Most of the heat of a small propane chiller, about 460 W, leaves through two rows of condenser tubes. They need a common block of fins with at least 1.2 m² of surface. A coarser row in front, at 6 mm pitch, catches the fluff and is brushed; finer dust passes it and has to be vacuumed out of this block from the front.

Datum: the middle of the duct, on the axis of the front one of these two rows.

- Front row: six upright tubes at 25 mm pitch, from -68.75 to 56.25 mm across.
- Rear row: 21.65 mm further back, six tubes from -56.25 to 68.75 mm.
- All are copper, slid in loose and then expanded to 7.94 mm.
- The duct is 160 mm wide. End plates lie against the block, 246.2 mm apart.
- The coarse fins end 10.9 mm before the datum. The fan wall, with two 115.6 mm openings, is 45.3 mm behind it; screw ends reach 2.2 mm forward from it.

Yearly need: 1,000 blocks. The air enters at up to 35 °C.

Surface comes first here, since the fluff is caught in front. Finer dust passes the 5.8 mm gaps of the coarse fins and settles in this block, where no brush reaches. It must be vacuumed out through the coarse fins whenever these are brushed, or the block clogs. With 101 fins the pitch is 246 / 100 = 2.46 mm, and the area 101 × 2 × (159 × 43 - 12 × 49) mm² ≈ 1.26 m². At a brushable 6 mm pitch it would be about 0.5 m².

I press the fins from 0.2 mm aluminium 3003, soft enough to draw collars round the holes. The collars are stretched a little in drawing, to span the whole 2.26 mm gap to the next fin. The tubes, expanded to 7.94 mm in 7.9 mm holes, therefore touch aluminium over their full height in the block, and heat does not have to pass through thin edges. Flanges at both ends of the fins also stand on the next fin and keep the pitch there.

One fin serves both rows. It is 159 mm wide, which leaves 0.5 mm a side in the duct. Its 43 mm depth stays 0.2 mm clear of the coarse fins and leaves 13 mm before the fan wall, where the air can gather towards the two round openings.

The part in build123d (millimetres):

```python
"""Dense fin pack.

Origin: the middle of the duct, 54.5 mm in front of the brief's datum, at the underside of the lowest fin; y points to the rear, z up.
"""

import math
from build123d import *

FIN_T = 0.2
FIN_SPAN = 246
FIN_W = 159
FIN_Y = 54.5
FIN_Z = 39
FIN_HOLE = 7.9
DENSE_D = 43
DENSE_FINS = 101
FIN_TOP = FIN_Z + FIN_SPAN + FIN_T
TUBE_PITCH = 25
TUBES = [((k - 2.25) * TUBE_PITCH * (-1) ** row, FIN_Y + (1 - row) * TUBE_PITCH * math.sin(math.radians(60))) for row in range(3) for k in range(6)]
DENSE_PACK = (TUBES[:12], DENSE_D, DENSE_FINS, True)


def block(x, y, z, mode=Mode.ADD):
    """A box between two limits on each axis; a single number is a width about zero."""
    limits = [v if isinstance(v, tuple) else (-v / 2, v / 2) for v in (x, y, z)]
    with Locations(tuple(sum(v) / 2 for v in limits)):
        Box(*[abs(b - a) for a, b in limits], mode=mode)


def holes(d, places, reach=7):
    with Locations(*places):
        Cylinder(d / 2, 2 * reach, mode=Mode.SUBTRACT)


def fin_pack(tubes, depth, count, collars):
    y, pitch = (tubes[0][1] + tubes[-1][1]) / 2, FIN_SPAN / (count - 1)
    with BuildPart() as gap:  # each fin's end flanges set the pitch
        block(FIN_W - 2 * FIN_T, (y - depth, y + depth), (FIN_T, pitch))
        if collars:
            holes(FIN_HOLE + 2 * FIN_T, tubes)
    with BuildPart() as pack:
        block(FIN_W, (y - depth / 2, y + depth / 2), (0, FIN_SPAN + FIN_T))
        holes(FIN_HOLE, tubes, FIN_TOP)
        add([Pos(0, 0, k * pitch) * gap.part for k in range(count - 1)], mode=Mode.SUBTRACT)
    return pack.part


result = fin_pack(*DENSE_PACK)
```
